Where a robot tool docks, air has to cross the joint. This part seals one channel; there are four in a module, so 6,000 a year.

It sits in a blind seat in an aluminium face: 6 mm across, 4.9 mm deep, with a 0.3 mm chamfer at the mouth and a 3.3 mm air hole in the middle of the floor. The docking tool has a flat-ended collar, 5.5 mm across, that enters the seat by 1 mm and stops there. With no tool on, the seal must stay inside the seat and not fall out.

Pressure runs from vacuum to 6 bar, with workshop air that may carry oil, at up to 50 °C. A small spring closes the joint, so aim for no more than 13 N a seal. Users replace it with their fingers or a pick, without glue.

Oil in the air points to nitrile rubber, and a low closing force to a soft grade, 50 Shore A. It is a plain sleeve, pressed in a mould that parts at the entry chamfer, so no flash lies on the sealing nose.

At 4.5 mm long it ends 0.4 mm inside the face. The collar comes in by 1 mm and squeezes it by 0.6 mm, or 13%. The force is estimated at 11 N, to be measured.

The outside is 6.3 mm in a 6 mm seat: 0.15 mm a side holds it by friction, yet it pulls out. A chamfer 0.6 mm long starts it into the seat. The last 2.8 mm tapers to a 4.7 mm nose, which gives the rubber somewhere to bulge and lies wholly under the 5.5 mm collar.

The bore is 3.6 mm, wider than the air hole, because it narrows when squeezed. Flow needs a test.

The part in CadQuery (millimetres):

```python
"""Air seal. The end that sits on the floor of the seat is z = 0, and the nose points down."""

import cadquery as cq

LEAD_IN = 0.3
SEAL_D, SEAL_BORE, SEAL_L = 6.3, 3.6, 4.5  # the tool's port, a collar 5.5 across and 1 high, squeezes it 13% with about 11 N
SEAL_NOSE_D, SEAL_NOSE = 4.7, 2.8  # the long cone leaves the rubber room to bulge in its seat


def half_section(*points):
    """A half section (radius, z) to revolve about z."""
    return cq.Workplane("XZ").polyline(points).close()


r, inner = SEAL_D / 2, SEAL_BORE / 2
seal = half_section(
    (inner, 0),
    (r - LEAD_IN, 0),
    (r, -2 * LEAD_IN),
    (r, SEAL_NOSE - SEAL_L),
    (SEAL_NOSE_D / 2, -SEAL_L),
    (inner, -SEAL_L),
).revolve(360, (0, 0, 0), (0, 1, 0))

result = seal
```
